The base of our machine reaches further forward than its front posts. On each side a short arm must carry the deck's front rail ahead of the post.

Post, front rail and cross rail are all 25 mm square tube in stainless 304. The front rail's rear face is 124 mm ahead of the post's front face, and your part fills that gap, tops level. A cross rail meets its inner face, centred 13.5 mm ahead of the post. The plastic deck lies on top.

Flat cladding covers the outer face, flush with the post. On the inside a latch pawl swings just behind the front rail, and its nearest edge is 32 mm from the cladding.

A 60 kg head stands on the deck, at worst all on the front rail: 300 N down on each arm, 136.5 mm ahead of the post. Drips are likely. 300 a year.

This is a cantilever, 124 mm long, with 300 N on the rail at its tip. The moment at the post is 300 × 136.5 = 41 N m. A 25 × 25 × 2 square tube has a section modulus of about 1,230 mm³, so it sees 33 MPa. Solid bar would weigh over three times as much for strength that isn't needed.

Stainless 304 matches the post and both rails, so all joints are plain welds. At 25 mm wide the tube is flush with the post under the cladding, and leaves 7 mm to the latch pawl. It is sawn square to length.

Welding closes both ends, one on the post and one on the front rail. A 3 mm hole at mid-length lets the hot gas out, which would otherwise blow through the last weld. It is on the underside, so drips from the deck don't run in.

The model, in FreeCAD:

```python
"""Deck nose."""

import FreeCAD as App
import Part
from FreeCAD import Vector

TUBE, TUBE_WALL, TUBE_R = 25, 2, 3
FRONT_POST_Y = 185.5
KEEPER_Y = 24
POST_FRONT = FRONT_POST_Y - TUBE / 2
VENT_D = 3  # in each tube that its welds close


def rounded_bar(width, radius, length):
    bar = Part.makeBox(width, length, width, Vector(-width / 2, 0, -width / 2))
    corners = [e for e in bar.Edges if e.BoundBox.YLength > length / 2]
    return bar.makeFillet(radius, corners)


def square_tube(length):
    outer = rounded_bar(TUBE, TUBE_R, length)
    inner = rounded_bar(TUBE - 2 * TUBE_WALL, TUBE_R - TUBE_WALL, length)
    return outer.cut(inner)


length = POST_FRONT - KEEPER_Y - TUBE

rail = square_tube(length)
vent = Part.makeCylinder(VENT_D / 2, TUBE_WALL, Vector(0, length / 2, -TUBE / 2))
rail = rail.cut(vent)

result = rail
Part.show(result)
```
